We need the middle piece that joins two crossed rails in a small float unit. Take its centre as datum.

The upper rail runs along x, with its underside at z 0.55 and ball rows at y ±9.25, z 2.25. The lower rail runs along y, with its top at z -0.65 and ball rows at x ±9.25, z -2.25. Both rails are 18 mm wide and travel ±0.7 mm. Each row has ten 2 mm balls and needs 24 mm between two 2 x 5 mm spring pins, pressed in from outside with their tips 9.3 mm from the rail's middle. The balls are fed in from one end.

A 10 mm ball passes through the centre, up to 0.7 mm off axis. On each side of each rail a wiper is held by two M1.4 screws, 21 mm apart and 12.4 mm from the rail's middle, on faces at z ±3.65.

Static load is 2,310 N along z, 163 N a ball when evenly spread. Make 1,500 a year, for dry dust and grease.

The rails leave only 1.2 mm between them, so the web is 0.8 mm, with gaps of 0.15 mm above and 0.25 mm below. A 12 mm opening clears the centre ball by at least 0.3 mm at full float.

The length follows from the rows: 24 mm of balls, two 2 mm pins and 1 mm beyond each pin make 30 mm. Both directions need the same, so the piece is square. Channels 19 mm wide leave 0.5 mm beside each rail and walls 5.5 mm thick, enough for the 5 mm pins.

The tracks are gothic arches of 1.04 mm radius, because flat grooves would dent at 163 N. One end of each track has a 0.3 mm lead-in for feeding the balls. Channel corners have a 0.5 mm radius for hardening.

It is milled from stainless steel 420 and drilled soft. After hardening all six faces are ground as datums for the tracks.

The part in CadQuery (millimetres):

```python
"""Slider."""

from math import radians, sin, sqrt, tan
import cadquery as cq

RAIL_CHAMFER = 0.3
LOWER_ROW_Z = 14.5
UPPER_ROW_Z = 19
ROW_OFFSET = 9.25
BALL_D = 2
GUIDE_PLAY = 0.001  # across a ball: each guide is measured over its ground tracks and gets the ball gauge that leaves 0 to 0.004 of lift
CONTACT_ANGLE = 45
ARCH_R = 0.52 * BALL_D  # the rating rests on a wheel dressed to this radius
ARCH_OFFSET = ARCH_R - (BALL_D + GUIDE_PLAY) / 2
M1_4 = (1.4, 0.3, 1.1)
DRILL_POINT = 140
MOUTH_CHAMFER = 0.1
ROOT_R = 0.5  # inside corners of hardened pieces
LEAD_IN = 0.3
SLIDER_W = 30
SLIDER_H = 7.3
SLIDER_Z = (LOWER_ROW_Z + UPPER_ROW_Z) / 2
SLIDER_ROW_Z = UPPER_ROW_Z - SLIDER_Z
SLIDER_CHAMFER = 0.5
CHANNEL_W = 19
WEB_T = 0.8
OPENING_D = 12
FLUTE_R = 0.75  # a shallow flute runs along the middle of each channel's floor
FLUTE_DEPTH = 0.2
TRACK_MOUTH_D = BALL_D + 2 * LEAD_IN  # lead-in at the end where the balls are fed
PIN_D = 2
PIN_PITCH = 26
PIN_MOUTH_D = 2.4
SCREW_PITCH = 21
SCREW_OFFSET = 12.4
SCREW_DEPTHS = (2.3, 3.2)
SIDES = (-1, 1)


def point_length(d):
    """How far a drill's point runs past its full diameter."""
    return d / 2 / tan(radians(DRILL_POINT / 2))


def turned(*outline):
    """A solid of revolution about z through (radius, z) corners."""
    return cq.Workplane("XZ").polyline(outline).close().revolve(360, (0, 0, 0), (0, 1, 0))


def tapped_hole(thread, depths):
    """The room of a blind tapped hole that goes down from z = 0."""
    (d, _, core), (tapped, drilled) = thread, depths
    return turned((0, 0), (d / 2 + MOUTH_CHAMFER, 0), (d / 2, -MOUTH_CHAMFER), (d / 2, -tapped), (core / 2, -tapped),
                  (core / 2, -drilled), (0, -drilled - point_length(core)))


def raceway():
    """The room of a ball track along x: a gothic arch, with an arc for each of a ball's four contacts."""
    contact = (BALL_D + GUIDE_PLAY) / 2 * sin(radians(CONTACT_ANGLE))
    shift = ARCH_OFFSET * sin(radians(CONTACT_ANGLE))
    tip = sqrt(ARCH_R**2 - shift**2) - shift
    return (
        cq.Workplane("YZ")
        .moveTo(tip, 0)
        .threePointArc((contact, contact), (0, tip))
        .threePointArc((-contact, contact), (-tip, 0))
        .threePointArc((-contact, -contact), (0, -tip))
        .threePointArc((contact, -contact), (tip, 0))
        .close()
        .extrude(SLIDER_W / 2, both=True)
    )


screw_hole = tapped_hole(M1_4, SCREW_DEPTHS)
track = raceway()
track_mouth = (
    turned((0, 0), (TRACK_MOUTH_D / 2, 0), (0, -TRACK_MOUTH_D / 2))
    .rotate((0, 0, 0), (0, 1, 0), 90)
    .translate((SLIDER_W / 2, 0, 0))
)
channel = (
    cq.Workplane("XY")
    .box(SLIDER_W, CHANNEL_W, SLIDER_H, centered=(True, True, False))
    .edges("|X")
    .fillet(ROOT_R)
    .translate((0, 0, WEB_T / 2))
)
flute = (
    cq.Workplane("YZ", origin=(0, 0, WEB_T / 2 - FLUTE_DEPTH + FLUTE_R))
    .circle(FLUTE_R)
    .extrude(SLIDER_W / 2, both=True)
)
edge_chamfers = (
    cq.Workplane("YZ")
    .pushPoints([(side * SLIDER_W / 2, SLIDER_H / 2) for side in SIDES])
    .polygon(4, 2 * SLIDER_CHAMFER)
    .extrude(SLIDER_W / 2, both=True)
)

slider = (
    cq.Workplane("XY")
    .box(SLIDER_W, SLIDER_W, SLIDER_H)
    .edges("|Z")
    .chamfer(SLIDER_CHAMFER)
    .faces("|Z")
    .edges()
    .chamfer(RAIL_CHAMFER)
    .faces(">Z")
    .workplane(origin=(0, 0, 0))
    .hole(OPENING_D)
)

# both halves are alike: each is cut from above, then the slider is turned over about its diagonal
for _ in range(2):
    slider = slider.cut(channel).cut(flute).cut(edge_chamfers)
    for side in SIDES:
        row = (0, side * ROW_OFFSET, SLIDER_ROW_Z)
        slider = slider.cut(track.translate(row)).cut(track_mouth.translate(row))
        wall = cq.Plane(origin=(0, side * SLIDER_W / 2, SLIDER_ROW_Z), xDir=(1, 0, 0), normal=(0, side, 0))
        slider = (
            slider.copyWorkplane(cq.Workplane(wall))
            .pushPoints([(-PIN_PITCH / 2, 0), (PIN_PITCH / 2, 0)])
            .cskHole(PIN_D, PIN_MOUTH_D, 90, depth=SLIDER_W / 2 - ROW_OFFSET)
        )
        for end in SIDES:
            slider = slider.cut(screw_hole.translate((end * SCREW_PITCH / 2, side * SCREW_OFFSET, SLIDER_H / 2)))
    slider = slider.rotate((0, 0, 0), (1, 1, 0), 180)

result = slider
```
